A robot car's plastic wheel needs a soft tread that schools can pull off and replace by hand.

- Rim: 25.5 mm wide, with a seat of 24.8 mm radius and 23.1 mm width between two flanges 1.2 mm thick and 26 mm in radius.
- Two overlapping turns of 19 mm adhesive tape go over the tread and count as 0.2 mm; with them the wheel must roll at 33 mm radius.
- Weight on the wheel: about 1.4 N.
- Drive: up to 0.08 N·m must pass from rim to tyre without glue.
- Surface: dry, smooth boards indoors.
- Number needed: 2,000 a year.

The tyre has to stretch over a 26 mm flange and then grip a 24.8 mm seat. Natural rubber does both. I mould the beads at 24 mm radius, so they stay stretched by about 3 %. The drive asks for 80/24.8 = 3.2 N of friction at the seat; that grip is to be tested.

At 1.4 N a solid tyre would hardly give, so the section is hollow: two 1.9 mm beads carry a tread over an air space that is open toward the rim. The tread is up to 2.7 mm thick in the middle and 1.9 mm at its edges.

Its outer radius is 32.2 mm as moulded. The beads grow by 0.8 mm on their seat and push the tread out by about 0.8 × 24/32.2 = 0.6 mm, and the tape adds 0.2 mm, so the wheel comes to 32.2 + 0.6 + 0.2 = 33 mm. A tread moulded at 32.8 mm, which allows for the tape alone, would bring it to about 33.6 mm, 0.6 mm too much. The tread falls by 0.8 mm to each edge, so the wheel rolls on its middle. It is 20.5 mm wide, which two overlapping turns of tape can cover. Three shallow grooves run under the tape, and 26 scallops cut each shoulder into blocks.

CAD program (CadQuery, mm):

```python
"""Tyre."""

import cadquery as cq

WHEEL_R = 33
RIM_R = 26
RIM_W = 25.5
SEAT_R = 24.8
FLANGE_T = 1.2
TAPE_T, TREAD_EDGES, TYRE_WALL, CROWN_DROP = 0.2, (3.5, 24), 1.9, 0.8
TREAD_GROWTH = 0.6  # the stretched beads push the tread out by this much
TYRE_R = WHEEL_R - TAPE_T - TREAD_GROWTH  # as moulded
NOTCHES, NOTCH_R = 26, 4
NOTCH_FLOORS = [(30.1, 1.5, 45), (30.3, 24.4, -39)]  # on the inner and the outer shoulder: radius, height and lean
BEAD_R = SEAT_R - 0.8  # as moulded: the beads are stretched by 3 % on their seat


def row(count, pitch):
    return [(k - (count - 1) / 2) * pitch for k in range(count)]


def tread(r):
    """Three points of the crowned tread at that radius, from the inner shoulder to the outer."""
    return [(r - CROWN_DROP, TREAD_EDGES[0]), (r, sum(TREAD_EDGES) / 2), (r - CROWN_DROP, TREAD_EDGES[1])]


def tyre_room():
    """The air between rim and tread."""
    inner, low, high = TYRE_R - TYRE_WALL - CROWN_DROP, FLANGE_T + TYRE_WALL, RIM_W - FLANGE_T - TYRE_WALL
    points = [(BEAD_R - 1, low), (RIM_R + 0.5, low), (inner, low - 0.6), (inner, high + 1.4), (RIM_R + 0.5, high), (BEAD_R - 1, high)]
    return cq.Sketch().polygon(points + points[:1]).vertices(">X").fillet(1.5)


def tangent_arc(start, tangent, end):
    return cq.Edge.makeTangentArc(start, tangent, cq.Vector(*end))


crown = cq.Edge.makeThreePointArc(*[cq.Vector(*p) for p in tread(TYRE_R)])
outer_shoulder = tangent_arc(crown.endPoint(), crown.tangentAt(1), (TYRE_R - 2.4, RIM_W + 0.4))
outer_wall = tangent_arc(outer_shoulder.endPoint(), outer_shoulder.tangentAt(1), (RIM_R, RIM_W - 0.3))
beads = cq.Wire.makePolygon(
    [
        cq.Vector(*p)
        for p in [(RIM_R, RIM_W - 0.3), (RIM_R, RIM_W - FLANGE_T), (BEAD_R, RIM_W - FLANGE_T), (BEAD_R, FLANGE_T), (RIM_R, FLANGE_T), (RIM_R, 0.3)]
    ]
)
inner_shoulder = tangent_arc(crown.startPoint(), crown.tangentAt(0) * -1, (TYRE_R - 4, 0.1))
inner_wall = tangent_arc(inner_shoulder.endPoint(), inner_shoulder.tangentAt(1), (RIM_R, 0.3))
outline = cq.Wire.assembleEdges([crown, outer_shoulder, outer_wall, *beads.Edges(), inner_wall, inner_shoulder])

profile = (
    cq.Sketch()
    .face(outline)
    # tread grooves under the tape
    .push([(TYRE_R, RIM_W / 2 + z) for z in row(3, 5)])
    .circle(0.8, mode="s")
)
room = cq.Workplane("XZ").placeSketch(tyre_room()).revolve(360, (0, 0, 0), (0, 1, 0))
tyre = cq.Workplane("XZ").placeSketch(profile).revolve(360, (0, 0, 0), (0, 1, 0)).cut(room)

# scallops between the shoulder blocks
notch = cq.Workplane("XY").cylinder(8, NOTCH_R).val()
scallops = [
    notch.moved(
        cq.Location((0, 0, 0), (0, 0, 1), 3 + k * 360 / NOTCHES)
        * cq.Location((r, 0, z), (0, 1, 0), lean)
        * cq.Location((NOTCH_R, 0, 0))
    )
    for k in range(NOTCHES)
    for r, z, lean in NOTCH_FLOORS
]

result = cq.Workplane(obj=tyre.val().cut(*scallops).clean())
```
